The lower half of a hand-held, wired control box for a ball launcher. It lies on the table or in the hand, and people trip over its cable.
- Datum: underside z = 0, centre of the box at x = y = 0, cable end toward +y. The halves meet at z = 10.
- Upper half: 120 long, 64 wide at the ends and 52 at the waist, wall 2, with a rebate inside its edge, 1 wide and 1.7 deep. Its screw bosses, for 2.9 x 9.5 screws, are at (±23.5, ±51) and end at z = 10.
- Cable: 5 mm, leaves at x = 0, z = 10, through a soft boot. Its neck of 8.5 is squeezed in a hole of 8, and its flange inside the end wall is 11 across and 2.5 thick. A tug of 50 N must not reach the wires; a nylon tie 2.5 wide can be drawn round the sheath.
- A power plug enters at x = 12.5, z = 10, hole 7.2. Its socket hangs from a board above, with its underside at z = 5.4, and needs support when the plug is pressed down.
- 12,000 a year.

A shallow ABS tray follows the upper half's outline, with 2 mm walls and a tongue that stands 1.5 into the rebate and keeps the edges in line. It is injection moulded, and everything inside stands upright for the draw. At the holes for boot and plug the tongue is cut away with upright sides, over their full width of 8 and 7.2 and 0.1 more on each side. If its ends followed the round holes, they would lean in about 0.3 over each side, which a plain mould can't release.

The screws enter from below through wells 8 deep, so their heads are sunk and 7.5 of thread reaches the upper bosses.

For the tug there is a wall across the cable's way at y = 54, with a slot 5.2 wide, open at the top. The cable drops in, and the tie on its inner side can't follow through. Two ribs run from the wall to the end of the box. Each side of the slot takes 25 N about 3 from its rib, roughly 14 MPa in a wall 2 thick, counting only the 8 of its 11 height that the ribs back.

Boot and plug have half holes in the edge, so the boot is simply laid in before closing; the plug goes in from outside. A rib just under the power socket supports it when the plug is pressed down.

The model, in FreeCAD:

```python
"""Remote bottom."""

import FreeCAD as App
import Part
from FreeCAD import Vector
from math import atan2, cos, pi, radians, sin, sqrt, tan

DRAFT = 0.6  # degrees, on ribs, bosses and screw wells
WALL = 2  # wall of both halves
RIB = 1.4
CLEAR = 3.2
WELL = 6.4
CABLE_D = 5
BOARD_T = 1.6
REMOTE_W, REMOTE_L, REMOTE_H, REMOTE_WAIST, REMOTE_CORNER, REMOTE_EDGE = 64, 120, 30, 52, 4, 1
REMOTE_SPLIT = 10
REMOTE_SCREWS = [(x, y) for x in (-23.5, 23.5) for y in (-51, 51)]
POT_FRONT = 10
CONTROL_TOP = REMOTE_H - WALL - POT_FRONT
JACK_X = 12.5
JACK_FRONT = 13.7
JACK_HOLE = 7.2
JACK_Y = REMOTE_L / 2 - WALL - 0.3 - JACK_FRONT
BOOT_NECK = 8
ANCHOR_Y = 54
ANCHOR_W = 13


def lean(height, angle=DRAFT):
    return abs(height) * tan(radians(angle))


def peg(places, d, z0, z1):
    """Bosses or cored holes, d across at z0 and narrowing toward z1."""
    return [Part.makeCone(d / 2, d / 2 - lean(z1 - z0), z1 - z0, Vector(x, y, z0)) for x, y in places]


def bore(places, d, z0, z1):
    """Round holes, without draft."""
    return [Part.makeCylinder(d / 2, z1 - z0, Vector(x, y, z0)) for x, y in places]


def rib(a, b, z0, z1, thick=RIB):
    start, end = Vector(a[0], a[1], 0), Vector(b[0], b[1], 0)
    along = (end - start).normalize()
    across = Vector(-along.y, along.x, 0)

    def outline(z, inset):
        up = Vector(0, 0, z)
        p = start + along * inset + up
        q = end - along * inset + up
        side = across * (thick / 2 - inset)
        return Part.makePolygon([p - side, q - side, q + side, p + side, p - side])

    return Part.makeLoft([outline(z0, 0), outline(z1, lean(z1 - z0))], True, True)


def remote_section(z, inset):
    """The waisted outline."""
    sag = (REMOTE_W - REMOTE_WAIST) / 2 + 0.6
    hollow = (REMOTE_L ** 2 / 4 + sag ** 2) / (2 * sag)
    # the corners' centres are the same for every inset
    corner_y = REMOTE_L / 2 - REMOTE_CORNER
    reach = sqrt((hollow + REMOTE_CORNER) ** 2 - corner_y ** 2)
    corner_x = REMOTE_WAIST / 2 + hollow - reach
    r = REMOTE_CORNER - inset
    end = pi / 2
    side = -atan2(corner_y, reach)
    mid = (end + side) / 2

    def at(sx, sy, angle):
        return Vector(sx * (corner_x + r * cos(angle)), sy * (corner_y + r * sin(angle)), z)

    edges = []
    for s in (1, -1):
        waist = Vector(s * (REMOTE_WAIST / 2 - inset), 0, z)
        edges += [
            Part.LineSegment(at(-s, s, end), at(s, s, end)).toShape(),
            Part.Arc(at(s, s, end), at(s, s, mid), at(s, s, side)).toShape(),
            Part.Arc(at(s, s, side), waist, at(s, -s, side)).toShape(),
            Part.Arc(at(s, -s, side), at(s, -s, mid), at(s, -s, end)).toShape(),
        ]
    return Part.Wire(edges)


def remote_body(*levels):
    return Part.makeLoft([remote_section(*level) for level in levels], True, True)


def remote_entries():
    """Holes for the cable's boot and the barrel plug, half in each shell."""
    return [
        Part.makeCylinder(d / 2, WALL + 1.5, Vector(x, REMOTE_L / 2 - WALL - 0.5, REMOTE_SPLIT), Vector(0, 1, 0))
        for x, d in ((0, BOOT_NECK), (JACK_X, JACK_HOLE))
    ]


slope = lean(REMOTE_SPLIT, 1)
posts = peg(REMOTE_SCREWS, WELL + 3.4, WALL, REMOTE_SPLIT)
for x, y in REMOTE_SCREWS:
    posts.append(rib((x, y), (2 * x, y), WALL, REMOTE_SPLIT, WELL + WALL))
wells = posts[0].multiFuse(posts[1:]).removeSplitter()
wells = wells.common(remote_body((WALL, WALL - 0.5), (REMOTE_SPLIT, WALL - 0.5)))

bottom = remote_body((0, slope + REMOTE_EDGE), (REMOTE_EDGE, slope), (REMOTE_SPLIT, 0))
bottom = bottom.fuse(remote_body((REMOTE_SPLIT, 1.15), (REMOTE_SPLIT + 1.5, 1.2)))  # tongue
bottom = bottom.cut(remote_body((WALL, WALL + 0.2), (REMOTE_SPLIT + 1.5, WALL)))
bottom = bottom.fuse(wells).removeSplitter()
for hole in peg(REMOTE_SCREWS, WELL, 0, REMOTE_SPLIT - WALL) + bore(REMOTE_SCREWS, CLEAR, 0, REMOTE_SPLIT):
    bottom = bottom.cut(hole)

ribs = [
    rib((JACK_X, JACK_Y), (JACK_X, REMOTE_L / 2 - 1.5), WALL, CONTROL_TOP - BOARD_T - 11.1),  # backs the power socket
    rib((-(ANCHOR_W + RIB) / 2, ANCHOR_Y), ((ANCHOR_W + RIB) / 2, ANCHOR_Y), WALL, REMOTE_SPLIT + 3, WALL),  # the cable's anchor
]
for s in (-1, 1):
    ribs.append(rib((s * ANCHOR_W / 2, ANCHOR_Y), (s * ANCHOR_W / 2, REMOTE_L / 2 - 1.5), WALL, REMOTE_SPLIT))
for r in ribs:
    bottom = bottom.fuse(r)
bottom = bottom.removeSplitter()

slot_w = CABLE_D + 0.2
slot_y = ANCHOR_Y - WALL / 2
bottom = bottom.cut(Part.makeCylinder(slot_w / 2, WALL, Vector(0, slot_y, REMOTE_SPLIT), Vector(0, 1, 0)))
bottom = bottom.cut(Part.makeBox(slot_w, WALL, REMOTE_H - REMOTE_SPLIT, Vector(-slot_w / 2, slot_y, REMOTE_SPLIT)))
for entry in remote_entries():
    bottom = bottom.cut(entry)
for x, d in ((0, BOOT_NECK), (JACK_X, JACK_HOLE)):  # no tongue over the holes, so that nothing leans in over them
    corner = Vector(x - (d + 0.2) / 2, REMOTE_L / 2 - WALL - 0.5, REMOTE_SPLIT)
    bottom = bottom.cut(Part.makeBox(d + 0.2, 2 * WALL + 1, WALL, corner))

result = bottom.removeSplitter()
Part.show(result)
```
